The fixed body of a robot-wrist gearbox holds 40 loose pins, 4 x 19.8 mm, half sunk on a 100 mm circle between 25.5 and 45.5 mm behind the output face, with a 106 x 10 mm bearing ring against each end of that band, a 107 x 7 mm oil seal from 5.5 mm and a 112 x 1.5 mm O-ring at 53 mm. The wrist centres it on 115 mm bores before and behind a flange whose rear face lies at 47.5 mm, in a pocket 136 mm round with side flats 122 mm apart, using 20 M5 screws on a 125 mm circle (four groups centred 45° from the top, 9° steps) and 5 mm dowels on that circle at -9° and 171°, counted clockwise from the top as seen from the output face. It must come out of those bores again, stands in coolant mist, takes 1,225 N m of torque and 780 N m of tilt, and is made 2,500 times a year.

Shock torque and a stepped ring shape point to ductile iron, sand cast, with the seats and pilots ground and the outside painted.

The pins lie in half-round grooves in a 100 mm land. The groove bottoms reach 104 mm, inside the 105.98 mm bearing seats, so one broach can cut all 40 in a single stroke. The land is 20 mm long, which leaves the pins 0.2 mm between the bearing rings. Its ends are also the rings' shoulders.

The flange is 135 mm round, 121 mm across its flats and 22.5 mm thick. About 2 mm of metal remains between the flats and the nearest screw holes. Two M8 threads go through it, so that screws can push the body out of the wrist. The O-ring's groove, 112.6 mm at its floor, squeezes the cord by 20 % and leaves 3.3 mm of wall over the rear bearing seat.

The part in FreeCAD (millimetres):

```python
"""Housing. Z runs from the output face to the rear; +X points to the top, and angles count from there toward +Y."""

from math import cos, radians, sin, sqrt
import FreeCAD as App
import Part
from FreeCAD import Vector

EDGE, HOLE_EDGE = 0.5, 0.3  # chamfers on edges and lead-ins, and at the rear edge of the pins' land
FLANGE_D, ACROSS_FLATS = 135, 121
FLANGE_Z0, FLANGE_Z1 = 25, 47.5
PILOT_D, HOUSING_Z0, HOUSING_Z1 = 115, 5.5, 56.5  # h7 pilots on both sides of the flange
BARREL_BLEND = 0.4
BOLT_CIRCLE, BOLT_HOLE_D, BOLT_STEP = 125, 5.5, 9  # ISO 273 clearance holes for M5
BOLT_ANGLES = [45 + 90 * group + BOLT_STEP * k for group in range(4) for k in range(-2, 3)]
JACK_CIRCLE, JACK_ANGLES = 124, (0, 180)  # screws in these holes push the unit out of the wrist
JACK_THREAD = 8
LOCATING_HOLE_D = 5  # H7, for ISO 8734 dowels
LOCATING_ANGLES = [a - BOLT_STEP for a in JACK_ANGLES]
ORING_Z = 53
ORING_GROOVE_D, ORING_GROOVE_W = 112.6, 2  # ISO 3601-2 piston groove, 20 % squeeze in a 115 bore
SEAL_D, SEAL_W = 107, 7
PINS = 40
PIN_CIRCLE = 100
PIN_D = 4
CAM_W = 9.5
MAIN_D = 106
MAIN_HOUSING_D = MAIN_D - 0.02
DISC_Z0 = 26
DISC_Z1 = DISC_Z0 + 2 * CAM_W  # the gearbox's two lobed discs run inside the pins, between these levels
MAIN_SETBACK = 0.5  # the main bearings stand clear of the discs at any width within their tolerance
LAND_Z0, LAND_Z1 = DISC_Z0 - MAIN_SETBACK, DISC_Z1 + MAIN_SETBACK


def polar(radius, angle):
    return radius * cos(radians(angle)), radius * sin(radians(angle))


def on_circle(diameter, angles):
    return [polar(diameter / 2, a) for a in angles]


def turned(points):
    """A round piece, from the corners of its half section: (radius, z)."""
    corners = [Vector(r, 0, z) for r, z in points]
    section = Part.Face(Part.makePolygon(corners + corners[:1]))
    return section.revolve(Vector(0, 0, 0), Vector(0, 0, 1), 360)


def cylinders(diameter, centres, z0, z1):
    return [Part.makeCylinder(diameter / 2, z1 - z0, Vector(x, y, z0)) for x, y in centres]


def level_edges(shape):
    return [e for e in shape.Edges if e.BoundBox.ZLength < 0.01]


r, y = FLANGE_D / 2, ACROSS_FLATS / 2
x = sqrt(r**2 - y**2)
a, b, c, d = [Vector(px, py, FLANGE_Z0) for px, py in ((x, -y), (x, y), (-x, y), (-x, -y))]
outline = Part.Wire([
    Part.Arc(a, Vector(r, 0, FLANGE_Z0), b).toShape(),
    Part.LineSegment(b, c).toShape(),
    Part.Arc(c, Vector(-r, 0, FLANGE_Z0), d).toShape(),
    Part.LineSegment(d, a).toShape(),
])
flange = Part.Face(outline).extrude(Vector(0, 0, FLANGE_Z1 - FLANGE_Z0))
flange = flange.makeChamfer(EDGE, level_edges(flange))

barrel = Part.makeCylinder(PILOT_D / 2, HOUSING_Z1 - HOUSING_Z0, Vector(0, 0, HOUSING_Z0))
barrel = barrel.makeChamfer(EDGE, level_edges(barrel))

housing = flange.fuse(barrel).removeSplitter()
barrel_foot = [e for e in level_edges(housing)
               if isinstance(e.Curve, Part.Circle)
               and abs(e.Curve.Radius - PILOT_D / 2) < 0.01
               and abs(e.CenterOfMass.z - FLANGE_Z0) < 0.01]
housing = housing.makeFillet(BARREL_BLEND, barrel_foot)

seat, land, seal_z = MAIN_HOUSING_D / 2, PIN_CIRCLE / 2, HOUSING_Z0 + SEAL_W
bore = turned([(0, HOUSING_Z0), (SEAL_D / 2 + EDGE, HOUSING_Z0), (SEAL_D / 2, HOUSING_Z0 + EDGE), (SEAL_D / 2, seal_z),
               (seat, seal_z + EDGE), (seat, LAND_Z0), (land, LAND_Z0), (land, LAND_Z1 - HOLE_EDGE), (land + HOLE_EDGE, LAND_Z1),
               (seat, LAND_Z1), (seat, HOUSING_Z1 - EDGE), (seat + EDGE, HOUSING_Z1), (0, HOUSING_Z1)])
housing = housing.cut(bore)

oring_z0 = ORING_Z - ORING_GROOVE_W / 2
oring_groove = Part.makeCylinder(FLANGE_D / 2, ORING_GROOVE_W, Vector(0, 0, oring_z0)).cut(
    Part.makeCylinder(ORING_GROOVE_D / 2, ORING_GROOVE_W, Vector(0, 0, oring_z0)))
housing = housing.cut(oring_groove)

# half-round pin grooves
pin_angles = [360 / PINS * k for k in range(PINS)]
housing = housing.cut(cylinders(PIN_D, on_circle(PIN_CIRCLE, pin_angles), LAND_Z0, LAND_Z1))

holes = cylinders(BOLT_HOLE_D, on_circle(BOLT_CIRCLE, BOLT_ANGLES), HOUSING_Z0, HOUSING_Z1)
holes += cylinders(JACK_THREAD, on_circle(JACK_CIRCLE, JACK_ANGLES), HOUSING_Z0, HOUSING_Z1)
holes += cylinders(LOCATING_HOLE_D, on_circle(BOLT_CIRCLE, LOCATING_ANGLES), HOUSING_Z0, HOUSING_Z1)
housing = housing.cut(holes)

result = housing.removeSplitter()
Part.show(result)
```
